Two lead batteries, 26 kg together, stand end to end on a sliding tray. Design the wall that closes each end of it. It keeps the batteries in place, carries a grip and anchors the hold-down strap.

Heights are from the tray's floor, distances outward from the wall's inner face.
- Tray: 2 mm steel channel, 168 mm wide inside, sides 23 mm high, 2 mm inner bend radius. The wall is welded into it.
- Batteries: 165 mm wide, 170 mm high.
- Strap: 30 mm wide, underside at 180 mm, one M6 screw at 16.75 mm, driven from above. It ties the tops of both walls together.
- Grip: bent 8 mm rod, feet 100 mm apart at 89 mm height, welded to the outer face.

The tray is drawn out by one grip with about 90 N, and is not lifted by it. Bare hands touch the edges. 120 a year.

The strap holds the wall at the top and the tray at the bottom, so a pull on the grip bends it like a beam between the two. 2 mm S235 is enough: 90 N gives about 90 N/mm² at the weakest section, beside the window.

One fold at the top makes a flange that reaches 28.75 mm outward at 180 mm height, where the strap lies. An 8.7 mm hole in it takes an M6 clinch nut, so the strap is screwed from above with one tool.

The wall fills the tray's 168 mm at the foot and narrows to 70 mm at the top. At the grip it is still 124 mm wide, so both feet land on sheet. The lower corners are cut off by 4 mm to clear the tray's bend radii. A window of 100 by 44 mm lies below the grip. The piece is laser-cut, folded, tumbled for the hands' sake, welded in and powder-coated.

The model, in build123d:

```python
"""Tray end. Stands on the tray's floor with its inner face on y = 0; the strap is screwed to its flange."""

from build123d import *

LIGHT = 2
CLINCH = {4: (5.4, 7.9, 2), 5: (6.4, 8.7, 2), 6: (8.7, 11, 4)}  # self-clinching nuts: hole, body, height
BASE_TOP = 72
BATTERY = (165, 197, 170)
BATTERY_GAP = 1.5
BIN = (BATTERY[0] + 2 * (LIGHT + BATTERY_GAP), 2 * (BATTERY[1] + LIGHT) + 3 * BATTERY_GAP)
BIN_SIDE = 25
RUNNER = (24, 2)
BIN_Z = BASE_TOP + RUNNER[1]
BATTERY_Z = BIN_Z + LIGHT
BATTERY_TOP = BATTERY_Z + BATTERY[2]
STRAP_END = 228
STRAP_SCREW_Y = 216
PAD = 15
PAD_SQUEEZE = 5
STRAP_UNDER = BATTERY_TOP + PAD - PAD_SQUEEZE
END_Y, END_TOP_W, END_WINDOW, END_WINDOW_Z = BIN[1] / 2 - LIGHT, 70, (100, 44), 42
CUT = Mode.SUBTRACT


def bent(corners, t, radii=None):
    """Section of a bent sheet: corners run along one face, and the metal lies to their left; `radii` are the inner ones."""
    radii, p = radii or [t] * len(corners), [Vector(c) for c in corners]
    ways = [(b - a).normalized() for a, b in zip(p, p[1:])]
    left = [way.rotate(Axis.Z, 90) for way in ways]
    with BuildSketch() as section:
        with BuildLine():
            for side in (0, t):
                at = p[0] + left[0] * side
                for corner, r, before, after, m, n in zip(p[1:], radii, ways, ways[1:], left, left[1:]):
                    radius = r + t if before.cross(after).Z > 0 else -r  # of the first face; positive where it turns left
                    centre = corner + (m + n) * (radius / (1 + m.dot(n)))
                    start, middle, end = [centre - normal * (radius - side) for normal in (m, (m + n).normalized(), n)]
                    Line(at, start)
                    ThreePointArc(start, middle, end)
                    at = end
                Line(at, p[-1] + left[-1] * side)
            for end in (0, -1):
                Line(p[end], p[end] + left[end] * t)
        make_face()
    return section.sketch


high, foot = STRAP_UNDER - BATTERY_Z, BIN[0] / 2 - LIGHT
half = [(foot - 2 * LIGHT, 0), (foot, 2 * LIGHT), (foot, BIN_SIDE - LIGHT), (END_TOP_W / 2, high - 5 * LIGHT), (END_TOP_W / 2, high)]
with BuildPart() as end:
    extrude(Plane.YZ * bent([(LIGHT, 0), (LIGHT, high - LIGHT), (STRAP_END - END_Y, high - LIGHT)], LIGHT), amount=foot, both=True)
    with BuildSketch(Plane.XZ):
        Polygon(*half, *[(-x, z) for x, z in half[::-1]], align=None)
        with Locations((0, END_WINDOW_Z)):
            RectangleRounded(*END_WINDOW, 10, mode=CUT)
    extrude(amount=STRAP_END, both=True, mode=Mode.INTERSECT)
    with Locations((0, STRAP_SCREW_Y - END_Y, high)):
        Hole(CLINCH[6][0] / 2, LIGHT)

result = end.part
```
